The rear length of an unmanned aircraft's pod is split down its middle plane. Design the left half, 60 a year, without moulds. Datum in mm: x from the middle plane, y aft from the front joint, z from the ground.

- Front pod: half width 102, z 245 to 490, wall 1.2. Above z 404 its rear end is a lift-off hatch.
- Plywood bulkheads are bonded in at y 46–49, 152–155, 294–300 and 373–376.
- The engine bulkhead, y 450–456, pushes forward with 100 N, shared by both halves.
- A wing seat, z 443–449 over y 152–300, is bonded to the side and lifts it with up to 290 N.
- Wing: leading edge y 78, z 469. Its underside rests over y 148–306, at z 453 in front and 463 behind. Ahead of and behind that it is cut away round the pod, in front out to x 100.6.
- Landing-gear bow: top at z 250. A plate inside has its underside at z 258. Screws at x 40, y 328 and 352, in 7 mm sleeves.
- Hot silencer: upright, 32 across, at x 57, y 510, z 258–326. Keep 10 mm of air.
- Aerial stem: 8 mm, y 368, z 280.
- The halves close on a finished frame.

The half must locate a ready-built frame and take thrust, so I print it in PA12 powder: ledges, groove and fairings come with the 1.2 mm wall, and no mould is needed.

- Ledges 1.2 thick and 3 high set each bulkhead's place before the glue cures.
- The engine bulkhead drops into a groove as the halves close. Its front flange is 2.4 thick and 8 high because it takes the thrust; the rear one only locates.
- A 14 mm lap slides inside the front pod. Five short laps, three on the belly and two on the crown, reach 8 mm past the middle plane for the right half to be bonded on.
- A solid pad fills the 8 mm between bow and plate, with bores of 7.3 for the sleeves.
- The shell swells into the wing's nose and is cut to the wing's underside.
- A bulge of 29 radius leads to a notch round the silencer, with a round cut that leaves 10 mm of air at its side. The notch ends at z 331, where the edge would be only about 7 mm from the silencer's upper rim, so the round cut runs up to z 336, 10 mm above the silencer's top.

The part in CadQuery (millimetres):

```python
"""Pod rear left. It carries the laps that the right half is bonded on.

Here y runs from the aircraft's datum, so the front joint lies at y 604.
"""

import math
import cadquery as cq

POD_WALL = 1.2
BOND = 0.15  # glue line
LAP = 14
PLY, THICK_PLY = 3, 6
CRUSH_D = 7
POD = [
    (5, 1, 333, 334, 335, 1.0),
    (25, 35, 288, 334, 387, 1.0),
    (70, 57, 266, 336, 427, 1.0),
    (130, 74, 255, 340, 459, 1.0),
    (210, 87, 248, 346, 485, 0.95),
    (310, 97, 245, 354, 497, 0.85),
    (410, 102, 245, 362, 498, 0.72),
    (510, 102, 245, 372, 495, 0.62),
    (604, 102, 245, 388, 490, 0.54),
    (650, 99, 246, 430, 494, 0.5),
    (682, 96, 247, 470, 499, 0.48),
    (705, 94, 248, 493, 503, 0.47),
    (752, 92, 249, 508, 512, 0.45),
    (910, 86, 252, 497, 502, 0.45),
    (1017, 75, 252, 476, 493, 0.55),
    (1095, 67, 252, 455, 484, 0.7),
]
NOSE, POD_END = POD[0][0], POD[-1][0]
POD_SPLIT = 604  # the hatch ends here; the pod is in two lengths, the rear one in halves
SADDLE = (752, 910)
ROOT_BLEND = [(78, 14), (86, 12), (92, 7), (96, 2.5), (100, 0)]  # x, and how far the wing's nose swells into the pod
BELLY_LAPS, CROWN_LAPS = ((664, 746), (768, 890), (984, 1046)), ((618, 744), (920, 1026))  # between the rear pod's halves
BULGE_AT, BULGE_R, HOT_GAP = (49, 298), 29, 10  # the bulge ahead of the silencer, and the air left round the silencer
WHIP_AT = (80, 972, 280)
CRADLE_Y = 650
WING_FORMER_Y = 756
GEAR_FORMER_Y = 898
FIREWALL_Y = 1054
LEDGE, FIREWALL_FLANGE = (1.2, 3), (2.4, 8)  # thickness and height of the rings inside the pod that the formers bear on
SEAT_TOP = 449
GEAR_PAD_TOP, GEAR_PLATE_END = 258, 977
TANK_BOTTOM = 271
CRADLE_TOP, REAR_FORMER_TOP = TANK_BOTTOM + 60, GEAR_PAD_TOP + 110
WING = (682, 469, 335, 60, 17, 0)
LAP_TO = 0.94
MAIN_Y = 944
BOW_TOP = 250
BOW_BOLTS = [(x, y) for x in (-40, 40) for y in (-12, 12)]
BOW_MIDDLE = 54
THRUST_Z = 403
STANDOFF = 74
WIDE_WASHER = (15, 5.3, 1.2)  # ISO 7093 M5
SILENCER_AT, SILENCER_D, SILENCER_SPAN = (57, -21), 32, (-145, -77)


def cos(degrees):
    return math.cos(math.radians(degrees))


def rod(a, b, d):
    a, b = cq.Vector(*a), cq.Vector(*b)
    return cq.Solid.makeCylinder(d / 2, (b - a).Length, a, b - a)


def slab(xs=(-1400, 1400), ys=(-100, 2200), zs=(0, 800)):
    return cq.Solid.makeBox(xs[1] - xs[0], ys[1] - ys[0], zs[1] - zs[0], cq.Vector(xs[0], ys[0], zs[0]))


def about(middle, width):
    return middle - width / 2, middle + width / 2


def pod_row(y):
    """The pod's sizes at y, on curves through the rows that never overshoot them."""
    us = [math.sqrt(row[0] - NOSE) for row in POD]
    u = math.sqrt(max(y - NOSE, 0))
    k = min(sum(v <= u for v in us), len(us) - 1) - 1
    h, t, sizes = us[k + 1] - us[k], (u - us[k]) / (us[k + 1] - us[k]), []
    for column in list(zip(*POD))[1:]:
        rates = [(b - a) / (q - p) for a, b, p, q in zip(column, column[1:], us, us[1:])]
        slopes = [rates[0], *(2 * p * q / (p + q) if p * q > 0 else 0 for p, q in zip(rates, rates[1:])), rates[-1]]
        sizes.append((1 + 2 * t) * (1 - t) ** 2 * column[k] + t * t * (3 - 2 * t) * column[k + 1] + h * t * (1 - t) * ((1 - t) * slopes[k] - t * slopes[k + 1]))
    return sizes


def pod_sizes(y, inset=0):
    half, belly, shoulder, crown, bilge = pod_row(y)
    walls = [inset * math.hypot(1, (b - a) / 2) for a, b in zip(pod_row(y - 1), pod_row(y + 1))]
    squareness = max(1 - (crown - shoulder) / half, 0) ** 2
    return half - walls[0], belly + walls[1], shoulder - walls[2] * squareness, crown - walls[3], bilge


def pod_outline(y, inset=0):
    """A cross-section of the pod at y."""
    half, belly, shoulder, crown, bilge = pod_sizes(y, inset)
    r, h, edges = bilge * half, bilge * min(shoulder - belly, half), []
    flank = [(0, belly), (half - 0.6 * r, belly), (half - 0.15 * r, belly + 0.08 * h), (half, belly + 0.4 * h), (half, belly + 0.7 * h), (half, shoulder)]
    deck = [(half, shoulder), (half, shoulder + 0.55 * (crown - shoulder)), (0.55 * half, crown), (0, crown)]
    for points, side in ((flank, 1), (deck, 1), (deck[::-1], -1), (flank[::-1], -1)):
        edges.append(cq.Edge.makeBezier([cq.Vector(side * x, y, z) for x, z in points]))
    return cq.Wire.assembleEdges(edges)


def pod_body(inset=0, start=NOSE, end=POD_SPLIT):
    """The pod's outer body, or the room that lies inset within it."""
    ys = [NOSE + k * k for k in range(13)] + [*range(185, 590, 44), *range(604, 770, 15), *range(790, POD_END - 10, 36)]
    ys = [start, *(y for y in ys if start + 0.1 + inset < y < end - 8), end]
    return cq.Solid.makeLoft([pod_outline(y, inset) for y in ys])


def foil_point(row, s, side=0, inset=0):
    """A NACA four-digit section at the share s of its chord: side 1 is the upper face, -1 the lower, 0 the camber line."""
    lead, level, chord, thick, camber, rise = row
    half = 5 * thick * (0.2969 * math.sqrt(s) - 0.126 * s - 0.3516 * s**2 + 0.2843 * s**3 - 0.1015 * s**4) + 0.3 * s
    line = camber * (s * (0.8 - s) / 0.16 if s < 0.4 else (0.2 + 0.8 * s - s * s) / 0.36) + rise * s
    turn = math.atan2(math.sqrt(s), 0.1)
    return lead + s * chord + inset * math.cos(turn), level + line + side * (half - inset * math.sin(turn))


def foil_outline(row, x, inset=0):
    """The section at x; an inner one stops short of the solid trailing edge."""
    last, count = LAP_TO if inset else 1, 11
    points = [cq.Vector(x, *foil_point(row, last * (1 - cos(90 * k / count)), math.copysign(1, k), inset)) for k in range(-count, count + 1)]
    return cq.Wire.assembleEdges([cq.Edge.makeSpline(points, parameters=list(range(len(points)))), cq.Edge.makeLine(points[-1], points[0])])


def wing_level(y, side=0):
    lead, _, chord, *_ = WING
    return foil_point(WING, (y - lead) / chord, side)[1]


ENGINE_Y = FIREWALL_Y + THICK_PLY + WIDE_WASHER[2] + STANDOFF
ENGINE = cq.Location(cq.Vector(0, ENGINE_Y, THRUST_Z))


def ledge(face, side, size=LEDGE, top=600):
    """A ring inside the pod, ahead of (-1) or behind (1) a former's face."""
    (thick, high), y = size, face + side * BOND
    opening = cq.Solid.extrudeLinear(pod_outline(y, POD_WALL + high), [], cq.Vector(0, side * thick, 0))
    return cq.Workplane("XZ", origin=(0, y, top - 200)).rect(300, 400).extrude(-side * thick).cut(opening)


def root_blend(inset=0):
    """The pod flows out into the wing's nose, ahead of and under it."""
    lead, level, chord, thick, camber, rise = WING
    rows = {x: (lead - swell, level - swell / 2.5, chord + swell, thick + swell / 2, camber, rise) for x, swell in ROOT_BLEND}
    blend = cq.Solid.makeLoft([foil_outline(row, x, inset) for x, row in rows.items()])
    return blend.intersect(slab((min(rows) + inset, max(rows) - POD_WALL), (0, SADDLE[0] - inset)) if inset else slab(ys=(0, SADDLE[0] - 0.1)))


def pod_rear():
    (x, z), mouth, (wx, wy, wz) = BULGE_AT, FIREWALL_Y + THICK_PLY + 1, WHIP_AT
    pad, under_seat = ((-52, 52), about(MAIN_Y, BOW_MIDDLE + 2)), SEAT_TOP - THICK_PLY - 1
    room = (
        cq.Workplane(obj=pod_body(POD_WALL, POD_SPLIT + 4, POD_END + 1))
        .union(rod((x, SADDLE[1], z), (x, mouth + 1, z), 2 * (BULGE_R - POD_WALL)))
        .union(root_blend(2 * POD_WALL))
        .cut(slab((-56, 56), (GEAR_FORMER_Y + THICK_PLY + BOND, GEAR_PLATE_END - BOND), (0, GEAR_PAD_TOP)))
    )
    for face, side, top in ((CRADLE_Y + PLY, 1, CRADLE_TOP), (WING_FORMER_Y + PLY, 1, under_seat), (GEAR_FORMER_Y, -1, under_seat), (GEAR_PLATE_END + PLY, 1, REAR_FORMER_TOP)):
        room = room.cut(ledge(face, side, top=top))
    room = room.cut(ledge(FIREWALL_Y, -1, FIREWALL_FLANGE)).cut(ledge(FIREWALL_Y + THICK_PLY, 1))  # the firewall's groove; the flange takes the thrust

    shell = (
        cq.Workplane(obj=pod_body(0, POD_SPLIT, POD_END))
        .union(pod_body(POD_WALL + BOND, NOSE + 3, POD_SPLIT + 1).intersect(slab(ys=(POD_SPLIT - LAP, POD_SPLIT + 0.5))))
        .union(rod((x, SADDLE[1], z), (x, mouth, z), 2 * BULGE_R))  # bulge
        .union(slab(*pad, (BOW_TOP, GEAR_PAD_TOP - 1)))
        .union(rod((wx - 20, wy, wz), WHIP_AT, 22))
        .union(root_blend())
        .cut(room)
        .cut(pod_body(2 * POD_WALL + BOND, POD_SPLIT - LAP - 1, POD_SPLIT + 5))
    )
    saddle = (  # wing saddle
        cq.Workplane("YZ")
        .spline([(y, wing_level(y, -1) - 0.2) for y in (SADDLE[0] + (SADDLE[1] - SADDLE[0]) * k / 6 for k in range(7))])
        .lineTo(SADDLE[1], 560)
        .lineTo(SADDLE[0], 560)
        .close()
        .extrude(150, both=True)
    )
    notch = (  # notch for the silencer
        cq.Workplane("YZ", origin=(x - 10, POD_END + 10, z + 4))
        .rect(2 * (POD_END + 10 - mouth + 2), 2 * BULGE_R)
        .extrude(60)
        .edges("|X")
        .fillet(20)
    )
    silencer = rod(*[(*SILENCER_AT, end) for end in (SILENCER_SPAN[0] - 20, SILENCER_SPAN[1] + HOT_GAP)], SILENCER_D + 2 * HOT_GAP)
    bolts = cq.Workplane("XY", origin=(0, MAIN_Y, BOW_TOP - 1)).pushPoints(BOW_BOLTS).circle(CRUSH_D / 2 + BOND).extrude(12)
    return (
        shell.cut(saddle)
        .cut(notch)
        .cut(silencer.moved(ENGINE))  # air at its side and over its top
        .cut(bolts)
        .cut(rod((wx - 20, wy, wz), (wx + 1, wy, wz), 8 + 2 * BOND))
    )


def inside(inset):
    return cq.Workplane(obj=pod_body(inset, POD_SPLIT + 4, POD_END + 1))


def strips(xs):
    return cq.Compound.makeCompound([slab(xs, ys, zs) for laps, zs in ((BELLY_LAPS, (200, 300)), (CROWN_LAPS, (440, 540))) for ys in laps])


laps = (
    inside(POD_WALL + BOND)
    .intersect(strips((-8, 1)))
    .union(inside(POD_WALL / 2).intersect(strips((1, 5))))
    .cut(inside(2 * POD_WALL + BOND))
)

result = pod_rear().intersect(slab(xs=(0, 200))).union(laps)
```
